- Holds the far side plate of a small robot forearm at its distance from a motor's mounting lug.
- Length between the two faces: 17.5 mm.
- Lug end: an M2.5 screw enters 4.5 mm.
- Plate end: an M2.5 screw enters 5 mm, on the same axis.
- The motor's case wall stands 4 mm from that axis; the next spacer's axis is 10 mm away.
- Load: a share of the 5 N that hangs beyond the elbow, and the clamping of the screws.
- The second screw is tightened when the first is already in, so the piece has to be held from turning.
- Dry rooms. 8,000 a year.

Two screws meet in one slim piece, and it must not spin when the second is driven. Hexagon bar answers that: a small spanner holds it. I turn it from free-cutting brass C360, which taps cleanly at M2.5 and needs no coating indoors.

The bar is 5 mm across flats. Its corners reach 2.9 mm from the axis, so it clears the motor's case by 1.1 mm in any position.

Each end is tapped 6.5 mm deep, which is more than either screw enters, so neither can bottom before it clamps. The tapping drill, 2.05 mm, goes right through: one drilling serves both threads, and chips can leave.

The faces are the only critical feature. They are cut 17.5 mm apart, and set the gap between the forearm's sides.

The part in FreeCAD (millimetres):

```python
"""Forearm spacer."""

import math

import FreeCAD as App
import Part
from FreeCAD import Vector

PITCH = {2: 0.4, 2.5: 0.45, 3: 0.5}
HEX_AF = 5
LUG_T = 2.5
CHEEK_Y = 10
LUG_Y = CHEEK_Y - LUG_T
SPACER_THREAD = 6.5
length = CHEEK_Y + LUG_Y

corner_r = HEX_AF / 2 / math.cos(math.radians(30))
corners = [
    Vector(corner_r * math.cos(math.radians(60 * i)), corner_r * math.sin(math.radians(60 * i)), 0)
    for i in range(6)
]
hexagon = Part.Face(Part.makePolygon(corners + [corners[0]]))
spacer = hexagon.extrude(Vector(0, 0, length))
spacer = spacer.cut(Part.makeCylinder((2.5 - PITCH[2.5]) / 2, length))
for z in (0, length - SPACER_THREAD):
    spacer = spacer.cut(Part.makeCylinder(2.5 / 2, SPACER_THREAD, Vector(0, 0, z)))

result = spacer
Part.show(result)
```
